A beam for the rear of a transformer's upper yoke. It holds the coils down, carries lifting lugs and lets the low-voltage bars out beneath it. 300 a year.

Datum: middle of its back; x to the right seen from the front, "out" away from the core.
- Tie-plate pins, 18 mm, at x = 0 and ±385: 4 mm engaged, 21.4 kN at worst.
- Tubes, 17 mm outside, at ±192.5; M12 rods at ±484, 24 up, and ±500, 24 down.
- Six M10 pressure screws, 50 down and 30.8 out, 94.3 either side of each pin: 7.4 kN upward each.
- Bars 50 wide, centred on each pin. Their upper face is 55 down at 48 out and climbs outward at 30°. Clearance: 20 at least.
- A rib is welded inside the section over each bar, 31 down.
- Lifting lugs on top at ±303: 6.6 kN each.
- M8 standoff studs at ±245.
- M8 earthing screws, 50 up, 28 out: x = -560, -540, -130, 518.
- Grommet hole 20 at x = -545, 12.5 down.

The clamp has to take threads on three faces and still let three bars pass close under it. I use a rolled channel 100 x 48, sawn, notched on a mill, then drilled and tapped in a jig. It is S355, because a pin's bearing stress is 21,400 / (18 x 4) = 297 MPa, more than S235 yields at.

A full lower flange would come within about 5 mm of the bars. So it has a notch at each bar, 34 mm deep, which leaves 14 mm of flange from the back. There the bar's face lies 25 mm below, or 22 mm measured square to its slope. The notch is 110 mm wide, 30 mm clear on each side of the bar. The welded rib carries the flange's load across.

The pressure screws' threads begin 34 mm beyond the notch, in whole flange. It is 8.1 mm thick there, which gives an M10 screw five turns.

The part in FreeCAD (millimetres):

```python
"""Upper LV clamp. The origin is the middle of its back, and z is up. It is drawn turned half round about z: the brief's x is -x here, and its "out" is -y."""

from math import cos, radians, sin
import FreeCAD as App
import Part
from FreeCAD import Vector

BASE_H = 40
FLANGE_SLOPE = 0.1  # inside the flanges of a GB/T 706 channel
CORE_PAD_T = 10
LIMB_PITCH, WINDOW_H = 385, 540
CORE_STEPS = [(145, 74), (135, 87), (125, 96), (110, 106), (95, 113), (75, 120), (50, 126)]  # sheet width, half depth of the stack
CORE_W, CORE_Y = CORE_STEPS[0][0], CORE_STEPS[-1][1]
PHASE_X = (-LIMB_PITCH, 0, LIMB_PITCH)
YOKE_SPAN = WINDOW_H + CORE_W
LOWER_Z = BASE_H + CORE_PAD_T + CORE_W / 2
UPPER_Z = LOWER_Z + YOKE_SPAN
TIE_T = 6
PIN_HOLE = 18.5
STRIP_T = 2
EARTH_STRIP_X = -130
CLAMP_L = 1140
CLAMP_H, CLAMP_W, CLAMP_WEB, CLAMP_FLANGE, CLAMP_ROOT = 100, 48, 5.3, 8.5, 8.5  # channel No. 10, GB/T 706
CLAMP_HEEL = CLAMP_FLANGE + FLANGE_SLOPE * (CLAMP_W - CLAMP_WEB) / 2  # the flange's thickness at the web
CLAMP_Y = CORE_Y + STRIP_T + TIE_T
GAUGE_Y = CLAMP_Y + 28
YOKE_BOLT_X = LIMB_PITCH / 2
YOKE_HOLE = 18
ROD_X = 492
ROD_LEAN = 8
ROD_Z = 24
NOTCH_W, NOTCH_DEPTH, NOTCH_R = 110, 34, 12  # the LV bars pass the LV clamp's lower flange
BOND_X = 518
EARTH_BAR_W = 40
EARTH_BAR_SCREWS = 20
EARTH_BAR_X = (EARTH_BAR_W - CLAMP_L) / 2
OVAL = 60
BLOCK_ANGLE = 42
PRESS_R = 141
PRESS_X, PRESS_Y = PRESS_R * sin(radians(BLOCK_ANGLE)), OVAL + PRESS_R * cos(radians(BLOCK_ANGLE))
STANDOFF_X = 245
WEB_GROMMET = (20, 13, CLAMP_WEB)
CABLE_X, CABLE_Z = -545, 795  # the cables pass the clamps' webs
CLEAR = {4: 4.5, 6: 6.6, 8: 9, 10: 11, 12: 13.5}  # ISO 273, medium
BOTH = (-1, 1)
Z_WAY = Vector(0, 0, 1)
DOWNWARD = Vector(0, 0, -1)


def channel(length, height, width, web, flange, root):
    """A rolled channel along x with its back on y = 0 and its flanges toward -y; flange is their mean thickness."""
    h, rise = height / 2, FLANGE_SLOPE * (width - web) / 2
    heel, toe = (web, h - flange - rise), (width, h - flange + rise)
    half = [heel, toe, (width, h), (0, h)]
    outline = half + [(x, -z) for x, z in half[::-1]]
    points = [Vector(-length / 2, -x, z) for x, z in outline]
    bar = Part.Face(Part.makePolygon(points + points[:1])).extrude(Vector(length, 0, 0))
    for (x, z), radius in ((heel, root), (toe, root / 2)):
        corners = [Vector(0, -x, s * z) for s in BOTH]
        edges = [e for e in bar.Edges if any(e.CenterOfMass.distanceToPoint(c) < 0.01 for c in corners)]
        bar = bar.makeFillet(radius, edges)
    return bar


def drillings(holes, depth):
    """What the drill takes out. Each row of holes is (diameter or thread, the drill's way, places where it enters)."""
    cores = []
    for size, along, places in holes:
        radius = float(str(size).lstrip("M")) / 2
        cores += [Part.makeCylinder(radius, depth, Vector(*place), along) for place in places]
    return cores


ROD_PLACES = [(s * (ROD_X - k * ROD_LEAN), k * ROD_Z) for s in BOTH for k in BOTH]
PRESS_PLACES = [(x + s * PRESS_X, CLAMP_Y - PRESS_Y) for x in PHASE_X for s in BOTH]
GAUGE = CLAMP_Y - GAUGE_Y


def in_web(size, places):
    return size, Vector(0, -1, 0), [(x, 0, z) for x, z in places]


def in_top(size, places):
    return size, DOWNWARD, [(x, y, CLAMP_H / 2) for x, y in places]


def in_bottom(size, places):
    return size, Z_WAY, [(x, y, -CLAMP_H / 2) for x, y in places]


CLAMP_HOLES = [
    in_web(YOKE_HOLE, [(s * YOKE_BOLT_X, 0) for s in BOTH]),
    in_web(PIN_HOLE, [(x, 0) for x in PHASE_X]),
    in_web(CLEAR[12], ROD_PLACES),
]
EARTH_BAR_SEAT = in_top("M8", [(s * EARTH_BAR_SCREWS / 2 - EARTH_BAR_X, GAUGE) for s in BOTH])
LV_CLAMP_HOLES = CLAMP_HOLES + [
    in_web(WEB_GROMMET[0], [(-CABLE_X, CABLE_Z - UPPER_Z)]),
    in_web("M8", [(s * STANDOFF_X, 0) for s in BOTH]),
    in_bottom("M10", PRESS_PLACES),
    in_top("M8", [(-EARTH_STRIP_X, GAUGE), (-BOND_X, GAUGE)]),
    EARTH_BAR_SEAT,
]


def clamp(holes):
    part = channel(CLAMP_L, CLAMP_H, CLAMP_W, CLAMP_WEB, CLAMP_FLANGE, CLAMP_ROOT)
    return part.cut(drillings(holes, CLAMP_HEEL))


notches = []
for x in PHASE_X:
    corner = Vector(x - NOTCH_W / 2, -CLAMP_W - NOTCH_DEPTH, -CLAMP_H / 2)
    notch = Part.makeBox(NOTCH_W, 2 * NOTCH_DEPTH, CLAMP_HEEL, corner)
    notches.append(notch.makeFillet(NOTCH_R, [e for e in notch.Edges if e.BoundBox.ZLength > 1]))

result = clamp(LV_CLAMP_HOLES).cut(notches)
Part.show(result)
```
